A tilting gripper turns on two hardened, ground pins of 9.96 mm, and each pin needs a bearing in both side plates. The plates are aluminium, 15 mm thick, with a 12 mm H7 bore; 3 mm from their inner face is the moving lug, with a 1.8 mm loose washer between. The pin's head or clip runs 0.2 mm off the outer face. Each bearing takes up to 700 N while swinging through at most 45°, is greased once a year and sees workshop dust. We need 120 a year.

Slow swinging under load with yearly grease suits a plain bearing in solid phosphor bronze. It is turned complete from bar. Over a 10 mm bore about 14.4 mm long, 700 N makes 4.9 MPa.

The outside is 12.045 mm, for a press fit in aluminium. Pressing closes the bore by about 0.03 mm, so I turn it to 10.03 mm and it ends at 10 mm, with 0.04 mm of play on the pin and no reaming afterwards. The last millimetre of the outside tapers to start it straight.

The flange is 18 mm across and 1 mm thick. It stops the bush at depth and gives the washer a bronze face, leaving 0.2 mm of side float. Below the flange it is 14 mm long, so it ends 1 mm inside the plate and cannot rub on the pin's head or clip.

The model, in CadQuery:

```python
"""Flanged bush. Origin under the flange"""

import cadquery as cq

THREAD_LEAD = 0.3                               # chamfer of the bore's two ends, and depth of the taper outside
BUSH_PRESS, BUSH_CLOSE = 0.045, 0.03            # a bush's bore closes by this much as it is pressed into aluminium
PIVOT_D = 10
BUSH_D = 12
BUSH_L = 14
BUSH_FLANGE_D = 18
BUSH_FLANGE_T = 1


def half_section(*points):
    """A closed (radius, z) outline, to be revolved about z."""
    return cq.Workplane("XZ").polyline(points).close()


bore, seat, flange = (PIVOT_D + BUSH_CLOSE) / 2, (BUSH_D + BUSH_PRESS) / 2, BUSH_FLANGE_D / 2
bush = half_section(
    (bore + THREAD_LEAD, BUSH_FLANGE_T), (flange, BUSH_FLANGE_T), (flange, 0), (seat, 0), (seat, 1 - BUSH_L),
    (seat - THREAD_LEAD, -BUSH_L), (bore + THREAD_LEAD, -BUSH_L), (bore, THREAD_LEAD - BUSH_L),
    (bore, BUSH_FLANGE_T - THREAD_LEAD),
).revolve(360, (0, 0), (0, 1))

result = bush
```
